Design the metal face through which a floor robot takes its charge. Two sprung pins of a dock press on two such faces, at 14.6 V and 1.8 A, once or more a day for five years. Floors are mopped, so expect damp air.

The contact sits on a plastic panel. Take the seat's front face as zero, with depth counted inward. The seat is a block 13.3 mm high and 2.6 mm deep, with a slot 10.2 mm wide and 1.15 mm high above and below it. The block's upper and lower front edges are cut back in a square step of 1 x 1 mm. The recess round the seat is 11.2 x 15.4 mm, and the contact may stand at most 0.8 mm proud of the seat. A wire is soldered on behind the panel, where 12 mm of depth is free. It must go in from outside by hand, without tools. We need 600,000 a year.

The part has to conduct, spring and resist damp. Phosphor bronze strip does the first two, and nickel plating protects the face. A progressive die notches, folds and cuts it off, which suits 600,000 a year.

It is a U of 0.5 mm strip: a face 10 x 14.4 mm, which the 15.4 mm recess takes, and two kinked legs that reach 8 mm back. The legs are 13.4 mm apart inside at the bend, 13 mm at 3 mm depth, just behind the block, and 13.8 mm at the tips. The block is 13.3 mm high, so the tips pass it with 0.25 mm a side and lead the legs over it. Fully home, each leg slopes in behind the block's back edge, still spread 0.11 mm, and grips without a screw or glue. Beyond the 2.6 mm block, 5.4 mm of leg is left for soldering the wire.

The kinks are there so that it goes in by hand. Straight legs 13 mm apart would land 0.15 mm on the block's step, with nothing to lead them over it. Fully home, they would be spread right beside the bend, about 1.5 mm from the face, where 0.15 mm takes roughly 100 N a leg; at a friction of 0.3 that is a push of 60 N or more. The kinks are spread the same 0.15 mm as they pass the block, but 3 mm from the face, where it takes about 25 N a leg. With the friction and the tips' slope of 0.08, that is 2 x 25 x 0.38, a push of some 20 N.

The inner bend radius is 1 mm, twice the thickness, which is gentle for spring bronze and fits where the block's edges are cut back. At 1.8 A the 5 mm² section carries 0.36 A/mm², so heating in the strip doesn't matter. The pins touch a plain flat face, which tolerates poor parking.

The part in FreeCAD (millimetres):

```python
"""Charging contact. The origin is the middle of the seat's front face; inward is -y, and up is +z."""

import math

import FreeCAD as App
import Part
from FreeCAD import Vector

CONTACT = (10, 14.4, 8, 0.5)
CONTACT_BEND = 1
CONTACT_KINK = (3, 13, 13.8)  # depth of the kinks; the legs' distance inside, there and at the tips

width, height, leg, strip = CONTACT
kink, grip, mouth = CONTACT_KINK
straight = height / 2 - strip - CONTACT_BEND


def at(y, z):
    return Vector(-width / 2, y, z)


def bend(radius, way):
    """A quarter circle between the seat and the leg above (way 1) or below (way -1)."""
    middle = radius * math.sqrt(0.5)
    return Part.Arc(
        at(radius - CONTACT_BEND, way * straight),
        at(middle - CONTACT_BEND, way * (straight + middle)),
        at(-CONTACT_BEND, way * (straight + radius)),
    ).toShape()


# The legs close in behind the seat's block, and open at their tips to lead over it
inside = [(-CONTACT_BEND, height / 2 - strip), (-kink, grip / 2), (-leg, mouth / 2)]
outline = inside + [(y, z + strip) for y, z in inside[::-1]]


def side(way):
    """The edges of one leg and its bends, from the seat's inner face round to its front."""
    edges = Part.makePolygon([at(y, way * z) for y, z in outline]).Edges
    return [bend(CONTACT_BEND, way), *edges, bend(CONTACT_BEND + strip, way)]


inner = Part.makeLine(at(0, -straight), at(0, straight))
outer = Part.makeLine(at(strip, straight), at(strip, -straight))
section = Part.Face(Part.Wire([inner, *side(1), outer, *side(-1)[::-1]]))
contact = section.extrude(Vector(width, 0, 0))

result = contact
Part.show(result)
```
